Job: take the torque of a 5 mm axle into the nylon first segment of a prosthetic finger. Datum: x along the axle, z up the straight finger, y to the back of the hand.

- Axle: a 3.82 mm square from x 3.7 to 6.1, with an M2.5 thread in its end. The screw's head is 5.0 × 0.6 mm.
- Knuckle: its side face is at x 5.0, up to z 7.0, with a 7.8 mm pocket round the axle down to x 3.6. A stop lug has its face at y 3.83, from z 3.5 to 7.0 and x 5.0 to 6.8; it must meet this part when the finger is straight.
- Finger: half width 7.8 mm at the root and 6.6 mm at z 17.5. It slips on last, 12 degrees off its own axis. Two M1.6 screws enter from +x at z 15.3 and 19.7.
- A moving link fills x −0.5 to 0.5.

Torque: 2.5 Nm either way, and 6.2 Nm against the stop. Sweat can reach it. 600 a year.

The finger narrows upward, so a straight bar beside the knuckle would come out through its skin. The lever is therefore cranked. Its eye lies at x 5.1 to 6.8, outside the drum, and above z 9 it steps inward to a pad at x 1.0 to 3.6, clear of the link.

- Material is wear steel of 450 HB, milled as delivered. It is too hard to broach, so the square is wire-eroded. No hardening follows, but plating does: the square is cut to 3.82 mm, and 0.01 mm of chemical nickel on each face brings it to the 3.8 mm that presses onto the axle. The nickel keeps sweat off. Straight after plating the lever is baked at 200 °C for 16 hours, as hydrogen from the bath could otherwise crack steel this strong under the press fit.
- A 7.6 mm hub runs into the knuckle's pocket, so the square is gripped over its full 2.4 mm. The end screw draws it against the axle's shoulder.
- The neck is 6.0 × 1.7 mm. With 6.2 Nm it sees at most about 610 MPa in bending, against a yield near 1,200.
- The pad is 4.4 mm wide at the top, with two M1.6 threads. Its back edge slants 12 degrees, so the finger slides on and still bears on both edges.

CAD program (build123d, mm):

```python
"""Wide lever."""

import math
from collections import namedtuple
from build123d import *

CUT, KEEP = Mode.SUBTRACT, Mode.INTERSECT
X, Y, Z = Vector(1, 0, 0), Vector(0, 1, 0), Vector(0, 0, 1)
M16 = 1.6
M16_CLEAR = 1.8
M16_HEAD = 3.0
M2 = 2.0
WAFER_T = 0.6
WAFER_SEAT = 5.5
PIN_D = 2.0
PIN_SINK = 2.5
PIN_EDGE = 0.2
GAP = 0.1
LEAD_IN = 0.6
CLOSE = 0.03  # play of the drives' ground journals, and at their shoulders
MODULE = 0.5
TEETH = 20
WORM_PITCH_D = 6.0
GUIDE_Z = 4.0
WHEEL_W, WHEEL_X, WHEEL_ROOM = 3.2, -3.2, 5.7
CENTRES = (TEETH * MODULE + WORM_PITCH_D) / 2
BORE_D, BORE_TOP, GUIDE_D, GUIDE_DRILL, GUIDE_L, UNREAMED = 7.5, 3.3, 5.0, 4.9, 2.0, 0.5
GLAND_D = 8.0
GLAND_TAPPED = 6.5
BLOCK, BLOCK_TOP, BLOCK_BEVEL, MOTOR_Z = 5.0, 7.0, 2.0, -9.5  # half width, closed end, edge bevel, motor face
MOTOR_SCREW_Z = MOTOR_Z + 1.6
SQUARE = 3.8
SQUARE_L = 2.4
BUSH_D = 6.0
TAKE_UP = 0.2
WEB_X = WHEEL_X + WHEEL_W / 2 + TAKE_UP
DRUM_R, SLOT_W = 6.5, 1.2
SAW_D, INSIDE_R = 16.0, 2.1  # the slot ends short of the worm's bore
GEAR_BEVEL, GEAR_ROOM = 1.9, (-5.0, -6.5)  # gear cover: its bevel, and its inside over the teeth and over the clutch
GEAR_SCREW, GEAR_SCREW_X, GEAR_EAR = (0.9, -7.5), -5.9, 2.0
SEAT_Y = CENTRES - BLOCK
TONGUE_X, TONGUE_Y, TONGUE_Z, TONGUE_SCREWS = (2.0, 5.6), SEAT_Y - 1, (-20.5, -7.0), (-11.7, -18.0)  # keyed in a groove of the frame
TONGUE_MID, TONGUE_BACK, TONGUE_ROOT, TONGUE_SEAT, SPOT_FACE = sum(TONGUE_X) / 2, 10.0, -6.0, 9.0, 4.0
STOP_Z = 3.5  # above it a lug stops the straight finger's lever
ANCHOR, ANCHOR_END = (2.6, 5.0), -2.7  # the link's fixed pin and the end of its hole
Width = namedtuple("Width", "name drum root lever plate crank saw")
WIDE, NARROW = Width("Wide", 5.0, 7.8, 6.8, 17.5, 9.0, (-2.0, 8.2)), Width("Narrow", 4.0, 7.3, 6.3, 16.0, 8.3, (-2.3, 7.8))
LEVER_R, LEVER_W, LEVER_PAD, CRANK_Z, CRANK_R = 3.8, 4.4, (1.0, 3.6), 7.8, 1.0
SLIP = 12  # the first segment slips on along the link, so many degrees off its own axis
PLATE_PITCH = 4.4
CARRIER_BASE = (-18.8, -16.3)
SWING_TOP = NARROW.drum
AXLE_ENDS = {**{w.name: (w.lever - WAFER_T - GAP - SQUARE_L, w.lever - WAFER_T - GAP) for w in (WIDE, NARROW)},
             "Swing": (SWING_TOP + CLOSE, SWING_TOP + CLOSE + CARRIER_BASE[1] - CARRIER_BASE[0])}


def polar(r, degrees):
    return r * math.cos(math.radians(degrees)), r * math.sin(math.radians(degrees))


def box(xs, ys, zs, mode=Mode.ADD, at=Location()):
    add(at * Solid.make_box(xs[1] - xs[0], ys[1] - ys[0], zs[1] - zs[0], Plane((xs[0], ys[0], zs[0]))), mode=mode)


def boss(at, way, d, length, mode=Mode.ADD):
    add(Solid.make_cylinder(d / 2, length, Plane(at, z_dir=way)), mode=mode)


def hole(at, way, d, depth, sink=0.0, point=False):
    """A hole from at along way, with a 90 degree countersink or a drill point."""
    boss(at, way, d, depth, CUT)
    if sink:
        add(Solid.make_cone(sink / 2, d / 2, (sink - d) / 2, Plane(at, z_dir=way)), mode=CUT)
    if point:
        add(Solid.make_cone(d / 2, 0, d / 2 * math.tan(math.radians(20)), Plane(Vector(at) + way * depth, z_dir=way)), mode=CUT)


def outline(*points, mode=Mode.ADD):
    turn = sum(a[0] * b[1] - a[1] * b[0] for a, b in zip(points, points[1:] + points[:1]))
    Polygon(*(points if turn > 0 else points[::-1]), align=None, mode=mode)


def panel(us, vs, r=0.0, mode=Mode.ADD):
    with Locations((sum(us) / 2, sum(vs) / 2)):
        RectangleRounded(us[1] - us[0], vs[1] - vs[0], r, mode=mode) if r else Rectangle(us[1] - us[0], vs[1] - vs[0], mode=mode)


def corners(sketch, *places):
    return [sketch.vertices().sort_by_distance((*p, 0))[0] for p in places]


def turned(profile):
    """A piece of revolution about Z from (diameter, z) corners."""
    with BuildPart() as part:
        with BuildSketch(Plane.XZ):
            outline(*[(d / 2, z) for d, z in profile])
        revolve(axis=Axis.Z)
    return part.part


def chamfered(d, z0, z1, edge):
    """The corners of a round from z0 to z1 with both edges broken."""
    return [(d - 2 * edge, z0), (d, z0 + edge), (d, z1 - edge), (d - 2 * edge, z1)]


def rod(profile):
    return turned([(0, profile[0][1]), *profile, (0, profile[-1][1])])


SIDEWAYS = Plane.YZ.location


def worm_block(x, y, z0, z1):
    """The square barrel round a worm, with its two back edges bevelled."""
    with BuildPart() as part:
        box((x - BLOCK, x + BLOCK), (y - BLOCK, y + BLOCK), (z0, z1))
        chamfer(part.edges().filter_by(Axis.Z).group_by(Axis.Y)[-1], BLOCK_BEVEL)
    return part.part


def worm_bore(at, way):
    """From the motor's face: its pilot's seat and the gland's thread, the worm's room, the thrust guide's seat."""
    hole(at, way, GLAND_D, GLAND_TAPPED)
    hole(at, way, BORE_D, BORE_TOP - MOTOR_Z)
    hole(at, way, GUIDE_D, GUIDE_Z + GUIDE_L - MOTOR_Z - UNREAMED)
    hole(at, way, GUIDE_DRILL, GUIDE_Z + GUIDE_L - MOTOR_Z)


def hub_floor(w):
    """The lever's hub runs on into the drum, to here."""
    return AXLE_ENDS[w.name][0] - GAP


def gear_face(x):
    """The drum's open side, with a lug for the cover's screw."""
    with BuildSketch(Plane.YZ.offset(x)) as face:
        Circle(DRUM_R)
        with Locations(GEAR_SCREW):
            Circle(GEAR_EAR)
        fillet(corners(face, *[(GEAR_SCREW[0] + side * GEAR_EAR, -DRUM_R + 0.3) for side in (-1, 1)]), INSIDE_R)
    return face.sketch


def gear_dome(w, play=0.0):
    d, top = 2 * (DRUM_R + play), -w.root - play / 2
    return SIDEWAYS * rod([*chamfered(d, top, 0, GEAR_BEVEL)[:2], (d, -w.drum)])


def make_gear_cover(w):
    """The finger's cheek on the thumb side: it stands still and shuts wheel, clutch and worm in with their grease. Its rim is bedded in sealant."""
    rim, floor = GEAR_ROOM
    with BuildPart() as part:
        add(gear_dome(w))
        boss((GEAR_SCREW_X, *GEAR_SCREW), X, 2 * GEAR_EAR - GAP, -w.drum - GEAR_SCREW_X)
        with BuildSketch(Plane.YZ.offset(-w.root)):  # it runs on into the barrel as a plug
            Circle(WHEEL_ROOM - GAP)
            panel((SEAT_Y - GAP, 9), (-9, 9), mode=KEEP)
        extrude(amount=w.root + rim)
        with BuildSketch(Plane.YZ):
            panel((SEAT_Y - GAP, 9), (-9, 9))
            Circle(WHEEL_ROOM - GAP, mode=CUT)
        extrude(amount=-9, mode=CUT)
        add(SIDEWAYS * rod([*chamfered(2 * WHEEL_ROOM, floor, 0, rim - floor)[:2], (2 * WHEEL_ROOM, 0)]), mode=CUT)
        hole((WHEEL_X, CENTRES, MOTOR_Z), Z, BORE_D, BORE_TOP - MOTOR_Z)
        hole((0, *GEAR_SCREW), -X, M16_CLEAR, 9)
        hole((GEAR_SCREW_X, *GEAR_SCREW), -X, M16_HEAD + 0.3, 9)
    return part.part


def make_knuckle(w):
    with BuildPart() as part:
        with BuildSketch(Plane.YZ.offset(-w.drum)) as drum:
            Circle(DRUM_R)
            outline(polar(DRUM_R, 98), (SEAT_Y, BLOCK_TOP), (DRUM_R, BLOCK_TOP), (DRUM_R, -1), (TONGUE_BACK, TONGUE_ROOT), (TONGUE_BACK, MOTOR_Z), (SEAT_Y, MOTOR_Z), (SEAT_Y, 0))
            fillet(corners(drum, (SEAT_Y, -DRUM_R)), INSIDE_R)
        extrude(amount=2 * w.drum)
        add(worm_block(WHEEL_X, CENTRES, MOTOR_Z, BLOCK_TOP))
        box(TONGUE_X, (TONGUE_Y, TONGUE_BACK), TONGUE_Z)
        box((w.drum, w.lever), (LEVER_R + CLOSE, DRUM_R), (STOP_Z, BLOCK_TOP))
        with BuildSketch(Plane.YZ) as root:
            Circle(DRUM_R)
            panel((TONGUE_Y, BLOCK), (MOTOR_Z, 0))
            fillet(corners(root, (TONGUE_Y, -DRUM_R)), INSIDE_R)
        extrude(amount=w.drum)
        extrude(gear_face(0), amount=-w.drum)
        box((-w.drum, 0), (GEAR_SCREW[0], SEAT_Y), (MOTOR_Z, 0))
        with BuildSketch(Plane.YZ):  # slot for the link
            with Locations(w.saw):
                Circle(SAW_D / 2)
        extrude(amount=SLOT_W / 2, both=True, mode=CUT)
        hole((WEB_X, 0, 0), -X, 2 * WHEEL_ROOM, 2 * BLOCK)
        hole((hub_floor(w), 0, 0), X, 2 * (LEVER_R + GAP), w.drum - hub_floor(w))
        hole((hub_floor(w), 0, 0), -X, BUSH_D, 2 * BLOCK, BUSH_D + LEAD_IN)
        hole((-w.drum, *GEAR_SCREW), X, M16, w.drum + 0.7)
        hole((w.drum, *ANCHOR), -X, PIN_D, w.drum - ANCHOR_END, point=True)
        hole((w.drum, *ANCHOR), -X, PIN_SINK, PIN_EDGE, point=True)
        worm_bore((WHEEL_X, CENTRES, MOTOR_Z), Z)
        for z in TONGUE_SCREWS:
            hole((TONGUE_MID, TONGUE_BACK, z), -Y, M16_CLEAR, TONGUE_BACK)
            hole((TONGUE_MID, TONGUE_SEAT, z), Y, SPOT_FACE, BLOCK)
        hole((WHEEL_X, CENTRES, MOTOR_SCREW_Z), X, M2, 2 * BLOCK)
    return part.part


def plate_screws(w):
    return w.plate - PLATE_PITCH / 2, w.plate + PLATE_PITCH / 2


def lever_side(w, play):
    """A wedge: its back edge slants the way the first segment slips on, so that both edges bear in the nylon."""
    top, half = plate_screws(w)[1], LEVER_W / 2 + play
    y, z = polar(half, SLIP)
    with BuildSketch(Plane.YZ) as side:
        outline((-half, top), (y, top + z), (y + (top + z) * math.tan(math.radians(SLIP)), 0), (-half, 0))
        with Locations((0, top)):
            Circle(half)
    return side.sketch


def lever_front(w, play):
    """All that lies inside the lever's outer face."""
    outer, knee = w.lever + play, w.crank + 2 * play
    with BuildSketch(Plane.XZ) as front:
        outline((0, -9), (outer, -9), (outer, knee), (LEVER_PAD[1], knee + outer - LEVER_PAD[1]), (LEVER_PAD[1], 30), (0, 30))
    return front.sketch


def make_lever(w):
    """Carries the axle's torque into the first segment: an eye beside the drum, cranked inward above it. A screw draws its hub against the axle's shoulder."""
    with BuildPart() as part:
        extrude(lever_side(w, 0), amount=9, dir=X)
        box((0, 9), (LEVER_R, 9), (0, 30), CUT)
        with BuildSketch(Plane.YZ):
            Circle(LEVER_R)
            outline((0, 0), (0, CRANK_Z), (-LEVER_W / 2, CRANK_Z), polar(LEVER_R, 168))
        extrude(amount=9)
        extrude(lever_front(w, 0), amount=9, both=True, mode=KEEP)
        with BuildSketch(Plane.XZ):
            panel((-9, w.drum + GAP), (-9, CRANK_Z), CRANK_R)
            panel((-9, LEVER_PAD[0]), (0, 30))
        extrude(amount=9, both=True, mode=CUT)
        boss((w.lever, 0, 0), -X, 2 * LEVER_R, w.lever - AXLE_ENDS[w.name][0])
        hole((w.lever, 0, 0), -X, WAFER_SEAT, WAFER_T)
        Box(20, SQUARE, SQUARE, mode=CUT)
        for z in plate_screws(w):
            hole((0, 0, z), X, M16, 5)
    return part.part


knuckle, gear_cover, lever = ({w: make(w) for w in (WIDE, NARROW)} for make in (make_knuckle, make_gear_cover, make_lever))

result = lever[WIDE]
```
